Close a toy buggy's drive case from below and clamp motor and axle bushes in it. Datum: rear axle's middle; x rearward, y across, z up.

- Case: flat underside at z = 0 on rails from y = 16.1 to 22.5 mm each side, back to x = 10. Pilots of 1.6 mm, 4.9 mm deep, for 2 x 6 tapping screws at x = -28 and 6.5, y = ±19.3. Locating pockets there, 3.6 mm wide, end at x = -30.8.
- Motor: 24.4 mm can along x at z = 0, from x = -34 to -21.5, where a 6.5 mm boss and the shaft stand out rearward; it needs air.
- Bushes: 4 mm in diameter, from y = ±31.65 to ±34.65, on a 2 mm axle.
- Snap claws, 2.4 mm wide, reach z = -1.6 at x = -19.9 and -6.1, y = ±19.3, and are released from below.
- A 26.4 mm gear on the axle near y = -3.5 stays open.

Nothing below z = -14.5. Wheel loads go into the case; this part holds the 18 g motor against 1.2 mN m. 50,000 a year.

The shape follows what it holds: a cradle for the can, two arms under the rails and a half tube under each bush, with the middle open for the gear. One ABS moulding from a two-plate mould gives all of it.

Can and bushes vary in diameter, so the cover must close on them and not on the case. Its face starts 0.3 mm below the case, and the bores are 0.04 mm under size. Lands 0.15 mm high at the four screws stop the closing half-way, so that a hard turn of the screwdriver can't crush the seats.

The cradle is 1.2 mm thick and reaches 13.4 mm down. Low lips at both ends keep the motor in place lengthwise, and a 7 x 12 mm opening underneath lets air in.

Two pegs of 3.35 mm enter the case's pockets and place the cover. Four windows of 3 x 3.2 mm give access to the claws.

CAD program (CadQuery, mm):

```python
"""Drive cover. Closes the bush seats and cradles the motor from below. The rear axle's middle, the brief's datum, lies at x = 185, y = 0, z = 17.2 here."""

import math
import cadquery as cq

WALL = 1.5
THIN_WALL = 1.2
DRAFT = 1
GAP, ROOM, MERGE = 0.1, 0.3, 0.5  # between faces that locate, between faces that only pass, and how far a feature sinks into its neighbour
RUN = 0.25
GRIP = 0.04
CLEAR_D = 2.3
BOSS_D = 4.6
LEAD_IN = 0.3
WHEELBASE = 185
REAR_Z = 17.2
REAR_Y = 40.5
REAR_HUB_IN = 4.5
REAR_FLOAT = 0.5
WINDOW_R = 0.6
MOTOR_D = 24.4
MOTOR_L = 12.5
MOTOR_FACE = 163.5
SLEEVE_BORE_D = 2.8
BUSH_D = 4
BUSH_L = 3
BUSH_FLANGE_T = 0.85
TUBE_D, TUBE_Y = 7, REAR_Y - REAR_HUB_IN - REAR_FLOAT - BUSH_FLANGE_T
CASE_END_X = 195
CASE_RAIL_Y = 19.3
CASE_RAIL_W = 6.4
CASE_R = 1.5
CASE_POCKETS, POCKET_W = [(147.3, 154.2), (159.6, 162.6), (181.4, 188.8)], 3.6
CASE_SCREW_X = (157, 191.5)
CASE_SCREWS = [(x, y) for x in CASE_SCREW_X for y in (-CASE_RAIL_Y, CASE_RAIL_Y)]
CRADLE_T, CRADLE_LIP_DROP, CRADLE_PLAY, SLIT, LAND_H = 1.2, 5, 0.4, 0.3, 0.15  # the screws draw the cover tight on motor and bushes until its lands seat; 0.25 is then left round the axle
CRADLE_VENT = (7, 12)  # under the motor
CRADLE_BACK, CRADLE_FRONT, COVER_FACE = MOTOR_FACE - MOTOR_L - CRADLE_PLAY, MOTOR_FACE + CRADLE_PLAY, REAR_Z - SLIT
FOOT_X = 172
FOOT_L = 15
CLAW_T = 1.2
CLAW_WINDOW = 3


def tan(degrees):
    return math.tan(math.radians(degrees))


def level(z):
    return cq.Workplane("XY", origin=(0, 0, z))


def paired(x, y):
    return [(x, -y), (x, y)]


def across_rear(diameter, y0, y1):
    """A cylinder about the rear axle."""
    return cq.Workplane("XZ", origin=(WHEELBASE, y0, REAR_Z)).circle(diameter / 2).extrude(y0 - y1)


def drafted_slab(x0, x1):
    """The room under the cover's face between two cross faces that lean in, downward from the axle."""
    top, bottom = SLIT * tan(DRAFT), MOTOR_D * tan(DRAFT)
    return (
        cq.Workplane("XZ")
        .polyline([
            (x0 + top, COVER_FACE),
            (x1 - top, COVER_FACE),
            (x1 - bottom, REAR_Z - MOTOR_D),
            (x0 + bottom, REAR_Z - MOTOR_D),
        ])
        .close()
        .extrude(TUBE_Y, both=True)
    )


def along_motor(diameter):
    return (
        cq.Workplane("YZ", origin=(CRADLE_BACK - WALL - MERGE, 0, REAR_Z))
        .circle(diameter / 2)
        .extrude(CRADLE_FRONT - CRADLE_BACK + 2 * (WALL + MERGE))
    )


def half_tube(start):
    """The lower half of an axle tube, from this far off the middle."""
    top, bottom = SLIT * tan(DRAFT), TUBE_D * tan(DRAFT)
    room = (
        cq.Workplane("YZ", origin=(WHEELBASE, 0, REAR_Z))
        .polyline([(0, -SLIT), (TUBE_Y - top, -SLIT), (TUBE_Y - bottom, -TUBE_D), (0, -TUBE_D)])
        .close()
        .extrude(TUBE_D, both=True)
    )
    return across_rear(TUBE_D, start, TUBE_Y + MERGE).intersect(room)


def core_out(origin, length, width, depth, radius=WINDOW_R):
    """A drafted pocket that rises from its origin."""
    return (
        cq.Workplane("XY", origin=origin)
        .placeSketch(cq.Sketch().rect(length, width).vertices().fillet(radius).reset())
        .extrude(depth, taper=DRAFT)
    )


inner, outer = CASE_RAIL_Y - CASE_RAIL_W / 2, CASE_RAIL_Y + CASE_RAIL_W / 2
half = [(CRADLE_BACK - WALL, outer), (CASE_END_X, outer), (CASE_END_X, inner), (CRADLE_FRONT + WALL, inner)]

cradle = along_motor(MOTOR_D + 2 * CRADLE_T).intersect(drafted_slab(CRADLE_BACK - WALL, CRADLE_FRONT + WALL))
over_lips = (
    level(REAR_Z - CRADLE_LIP_DROP)
    .center(MOTOR_FACE, 0)
    .rect(4 * MOTOR_D, 4 * MOTOR_D)
    .extrude(MOTOR_D)
)
motor_bed = along_motor(MOTOR_D - GRIP).intersect(drafted_slab(CRADLE_BACK, CRADLE_FRONT).union(over_lips))
tube = half_tube(inner)
step = TUBE_Y - BUSH_L - ROOM

cover = (
    level(COVER_FACE)
    .polyline(half + [(x, -y) for x, y in half[::-1]])
    .close()
    .extrude(-THIN_WALL)
    .edges("|Z")
    .fillet(CASE_R)
    .union(cradle)
    .union(tube)
    .union(tube.mirror("XZ"))
    .cut(motor_bed)
    .cut(across_rear(SLEEVE_BORE_D, -TUBE_Y - MERGE, TUBE_Y + MERGE))
    .cut(across_rear(BUSH_D - GRIP, step, TUBE_Y + MERGE))
    .cut(across_rear(BUSH_D - GRIP, -TUBE_Y - MERGE, -step))
    .cut(core_out((MOTOR_FACE - MOTOR_L / 2, 0, REAR_Z - MOTOR_D / 2 - WALL), *CRADLE_VENT, MOTOR_D / 4))
)

# A land under each screw limits how far the slit closes
cover = cover.union(level(COVER_FACE).pushPoints(CASE_SCREWS).circle(BOSS_D / 2).extrude(LAND_H))
cover = cover.cut(level(REAR_Z).pushPoints(CASE_SCREWS).circle(CLEAR_D / 2).extrude(-SLIT - THIN_WALL))

# the struts' claws are released through these
claw_windows = (
    level(REAR_Z)
    .center(FOOT_X, 0)
    .rarray(FOOT_L - CLAW_T, 2 * CASE_RAIL_Y, 2, 2)
    .rect(CLAW_WINDOW, CLAW_WINDOW + 2 * GAP)
    .extrude(-SLIT - THIN_WALL)
    .edges("|Z")
    .fillet(ROOM)
)
cover = cover.cut(claw_windows)

# Dowels into the case's pockets
dowels = (
    level(COVER_FACE)
    .pushPoints(paired(CASE_POCKETS[0][1] - POCKET_W / 2, CASE_RAIL_Y))
    .circle((POCKET_W - RUN) / 2)
    .extrude(WALL + SLIT)
    .faces(">Z")
    .edges()
    .chamfer(LEAD_IN)
)
result = cover.union(dowels)
```
